At the end of each drone arm, two motors sit back to back on flat seats, and the arm's tube stops short of them. This side piece bridges the gap on the side where the screw heads are.

Take the motors' axis as station 0, outward positive, and heights from the arm's middle. The tube is 25 mm high and ends at −14; M3 screws cross it at −20 and −42. The seats are 3 mm thick, lie at heights 12.5 to 15.5 above and below, and run from −54 to 29.5. A cross wall 3 mm thick stands at station 26, with a tab 5 mm high to be held by this piece.

Each motor pushes up with 38 N. The arm's end also takes knocks in a crash, and two M3 screws alone should not bear them. Motor leads turn inside and need air. Number a year: 2,400.

The seats overhang the tube, so the cheek has to work as a web between them. It is 25 mm high and fills the gap, and it lies along the tube back to −54, where two screws in 3.2 mm holes hold it. Flat 3 mm 6061-T6, routed, tumbled and anodised, is enough.

For knocks, the outer end grows to 38 mm high and hooks round the ends of both seats with 0.15 mm of play. A blow on the arm's end then passes into the seats as well as the screws. Relief holes in the hooks' inner corners let the seats' square edges go home.

The slot for the cross wall is 3.3 × 6 mm. Its rounded corners clear the 5 mm tab, so it needs no relief. Air comes through slots 1.6 mm wide: two long ones beside the motors' axis, and three chevrons further out.

The part in build123d (millimetres):

```python
"""Tip cheek."""

from build123d import *

SIDES = (-1, 1)
PLATE = 3
TUBE = 25
INNER = TUBE / 2  # inner face of every plate that lies on a tube
OUTER = INNER + PLATE
M3_HOLE = 3.2
RELIEF = 2.2  # dog-bone in a routed corner that takes a square edge
TUBE_TIP = -14
BOLT_END, BOLT_PITCH = 6, 22
BOLT_STATIONS = [BOLT_END + k * BOLT_PITCH for k in range(2)]  # from either end of a tube
TIP_CROSS = [TUBE_TIP - a for a in BOLT_STATIONS]
CHEEK_CHAMFER = 5
SEAT_START, SEAT_END = -54, 29.5
EAR_TOP, EAR_WIDTH, EAR_BULGE = 19, 3.8, 2.5  # the cheeks hook round the ends of both seats
VENT = 1.6
VENT_AT, VENT_LENGTH, VENT_SPACING = -3, 16, 4.6
CHEVRON_AT, CHEVRON_PITCH, CHEVRON_LENGTH, CHEVRON_Z, CHEVRON_ANGLE = 8.5, 4.6, 7, 4, 45
BULKHEAD_AT, TAB, TAB_PLAY = 26, 5, 0.15
EDGE_R = 3
bolt_hole = M3_HOLE

hook, end = SEAT_END + TAB_PLAY, SEAT_END + EAR_WIDTH
edge = [(end, EAR_TOP), (hook, EAR_TOP), (hook, INNER), (SEAT_START + CHEEK_CHAMFER, INNER), (SEAT_START, INNER - CHEEK_CHAMFER)]
with BuildPart() as cheek:
    with BuildSketch() as side:
        with BuildLine():
            Polyline(*edge, *[(a, -z) for a, z in reversed(edge)])
            ThreePointArc((end, -EAR_TOP), (end + EAR_BULGE, 0), (end, EAR_TOP))
        make_face()
        fillet([v for v in side.vertices() if v.X < 0], EDGE_R)
        fillet([v for v in side.vertices() if abs(v.Y) > OUTER], 1.5)
        with Locations(*[(hook - 0.7, s * (INNER + 0.7)) for s in SIDES]):
            Circle(RELIEF / 2, mode=Mode.SUBTRACT)
        with Locations(*[(a, 0) for a in TIP_CROSS]):
            Circle(bolt_hole / 2, mode=Mode.SUBTRACT)
        with Locations(*[(VENT_AT, s * VENT_SPACING / 2) for s in SIDES]):
            SlotOverall(VENT_LENGTH, VENT, mode=Mode.SUBTRACT)
        for s in SIDES:
            with Locations(*[(CHEVRON_AT + k * CHEVRON_PITCH, s * CHEVRON_Z) for k in range(3)]):
                SlotOverall(CHEVRON_LENGTH, VENT, rotation=-s * CHEVRON_ANGLE, mode=Mode.SUBTRACT)
        with Locations((BULKHEAD_AT, 0)):  # mortise; its round corners lie beyond the tab
            RectangleRounded(PLATE + 2 * TAB_PLAY, TAB + 1, VENT / 2, mode=Mode.SUBTRACT)
    extrude(amount=PLATE)

result = cheek.part
```
